- One of four upright plates that form the thin jaw of a case gripper. The jaw is lowered between cases already on a pallet.
- Datum: the top edge of the carriage's outer face, against which the plate lies. That face is 80 mm high.
- Two M6 threads in it, 22 and 58 mm below the edge, on the plate's centre line.
- A rubber pad, 10 mm thick, is glued to the inner side from 83 to 375 mm below the edge.
- The nearest neighbouring plate is 112 mm away, middle to middle.
- Plate, pad and screw heads together: no more than 30 mm thick.
- Grip: 820 N at the full 5 bar, over all four plates. A small case may bear on two.
- 800 a year.

The grip pulls the plate away from the carriage, so below the lower screw it is a cantilever 317 mm long, and stiffness decides its thickness. In 10 mm aluminium, 105 mm wide, a quarter of the grip (205 N) moves the tip by about 1.5 mm. A small case on two plates doubles that to about 3 mm, at 43 MPa. With 8 mm plate the tip would move twice as far.

With pad and M6 heads the jaw is 10 + 10 + 6 = 26 mm thick. Below the heads it is only 20.

The plate is 375 mm high, so the pad has metal behind it right down to the tip. The width leaves at least 7 mm between neighbours. It needs just two 6.6 mm holes on the centre line, in the top 80 mm, so no screw comes near the pad.

6061-T6 is laser cut and needs no bend. Its edges are broken by 0.4 mm, since they slide past cardboard.

The model, in CadQuery:

```python
"""Clamp plate. Its origin is in the middle of the inner face, which lies against the carriage; y is up, and the brief's datum edge is at y = PLATE_H / 2."""

import cadquery as cq

EDGE_BREAK = 0.4  # on the cut edges of pieces that are too large to tumble
CLEAR = {3: 3.4, 4: 4.5, 5: 5.5, 6: 6.6, 8: 9, 10: 11, 12: 13.5, 16: 17.5, 20: 22}

PLATE_H = 375
STRIP_W = 105
STRIP_T = 10
STRIP_SCREW_Z = (-22, -58)


def clamp_plate_blank():
    return (
        cq.Workplane("XY")
        .box(STRIP_W, PLATE_H, STRIP_T, centered=(True, True, False))
        .edges("|Z")
        .fillet(3)
    )


result = (
    clamp_plate_blank()
    .faces("|Z")
    .edges()
    .chamfer(EDGE_BREAK)
    .faces(">Z")
    .workplane(origin=(0, PLATE_H / 2, STRIP_T))
    .pushPoints([(0, z) for z in STRIP_SCREW_Z])
    .hole(CLEAR[6])
)
```
